The scooter's battery has two round socket contacts in its lid. Something must hold their lower ends while they are wired, and take the push when the pins enter. Datum: midway between the contacts, on the cell frame's top face; y rearward.

- Contacts: 5.5 across, 4.6 to each side; their closed ends belong 1.2 up.
- Wires: 2.6 thick, soldered to the contacts' outer sides, 3.6 up.
- Cell frame: two holes, 2.06 across and 3 deep, at (-2.8, -3.2) and (2.8, 6.4). Copper strips lie 1.1 under its face, at up to 29.4 V from a contact, in grooves 7.6 wide that begin 4.5 to each side.
- Lid ribs leave room from y -11 to 15. Between them the lid's vent pipe, 6.6 across at (0, 6), comes down to 1.8 up.

Allow 50 N of push on each contact. Dry, but next to lithium cells. We use one in every pack, 20,000 a year.

A plate 19 by 14 and 1.2 thick lies between the contacts and the strips. It insulates the two and sets the contacts' height. A push of 50 N on a 5.5 mm end is 50 / 24 mm² = 2 MPa, which the plate passes on to the frame beside the strips' grooves. A groove begins under each contact's middle, so half the push overhangs its edge, by 1.2 mm on average. Over the contact's width alone, the plate then bends at 25 × 1.2 / (5.5 × 1.2² / 6) = 23 MPa; PPS-GF40 bears about 150.

Two cups, 7.9 across and 3 high, hold the contacts upright with 0.06 play. Each is open on its outer side by a 3.2 slot, so the wire can be soldered on in place. Two 2 mm pegs, 2.6 long, locate the plate in the frame. Turned half round, the carrier would also go in, but its cups would then lie 3.2 out of place and the lid would not pass over the contacts.

The carrier is of PPS-GF40, which insulates, does not feed a fire (V0) and keeps its shape to about 260 °C. PC-ABS V0 would insulate as well, but it softens at about 110 °C, and solder melts only above 180 °C, so the cups would give way while the wires are soldered on. The carrier is moulded in two plates, parted on the face that seats on the frame; the slots run up to the cups' rims, so no slide is needed. The mould is of hardened steel, as the glass wears it, and runs at about 140 °C, so that the PPS crystallises and bears the heat.

The part in build123d (millimetres):

```python
"""Contact carrier, drawn in its place in the scooter: the brief's datum lies at (0, -16, 105.8)."""

import math
from build123d import *

UP = (0, 0, 1)
DOWN = (0, 0, -1)
DRAFT = 0.7
CELL_Z = 39.4
CELL_PITCH = 19.2
CELL_L = 65
CELL_ROW, CELL_TOP = CELL_PITCH * math.sin(math.radians(60)), CELL_Z + CELL_L
COLUMNS = [(1.5 - column) * CELL_ROW for column in range(4)]
FRAME_LIP = 1.4
FRAME_TOP = CELL_TOP + FRAME_LIP
NODE = CELL_ROW / 3
CARRIER_PEGS = [(COLUMNS[2] + NODE, -CELL_PITCH), (COLUMNS[1] - NODE, -CELL_PITCH / 2)]
BOSS_Y = -16
CONTACT_X = 4.6
CONTACT_D = 5.5
CARRIER_T = 1.2


def cone(at, d0, d1, length, way=UP):
    plane = Plane(origin=at, z_dir=way)
    return Solid.make_cylinder(d0 / 2, length, plane) if d0 == d1 else Solid.make_cone(d0 / 2, d1 / 2, length, plane)


def post(at, d, length, way=UP, draft=DRAFT):
    """A boss or a core pin: d across at its root, and drafted."""
    return cone(at, d, d - 2 * length * math.tan(math.radians(draft)), length, way)


def block(at, width, depth, height, r=0, draft=DRAFT, plane=Plane.XY):
    """A rib, pad or pocket that stands on at (hangs, if height is negative), and is drafted."""
    with BuildPart() as part:
        with BuildSketch(Plane(origin=at, x_dir=plane.x_dir, z_dir=plane.z_dir * math.copysign(1, height))):
            RectangleRounded(width, depth, r) if r else Rectangle(width, depth)
        extrude(amount=abs(height), taper=draft)
    return part.part.solid()


def pair(*solids):
    return [*solids, *(s.mirror(Plane.YZ) for s in solids)]


# Holds the contacts while they are wired, takes the pins' push, and parts them from the strips.
# Of PPS-GF40, V0, as the wires are soldered on in the cups
seat = FRAME_TOP
with BuildPart() as carrier:
    add(block((0, BOSS_Y + 1.5, seat), 19, 14, CARRIER_T, 2))
    add(pair(post((CONTACT_X, BOSS_Y, seat + CARRIER_T), CONTACT_D + 2.4, 3)))
    add([post((x, y, seat), 2, 2.6, DOWN, 0) for x, y in CARRIER_PEGS])
    add(pair(post((CONTACT_X, BOSS_Y, seat + CARRIER_T), CONTACT_D + 0.06, 3, draft=0),
             block((CONTACT_X + 3, BOSS_Y, seat + CARRIER_T), 4, 3.2, 3, draft=-1)), mode=Mode.SUBTRACT)

result = carrier.part
```
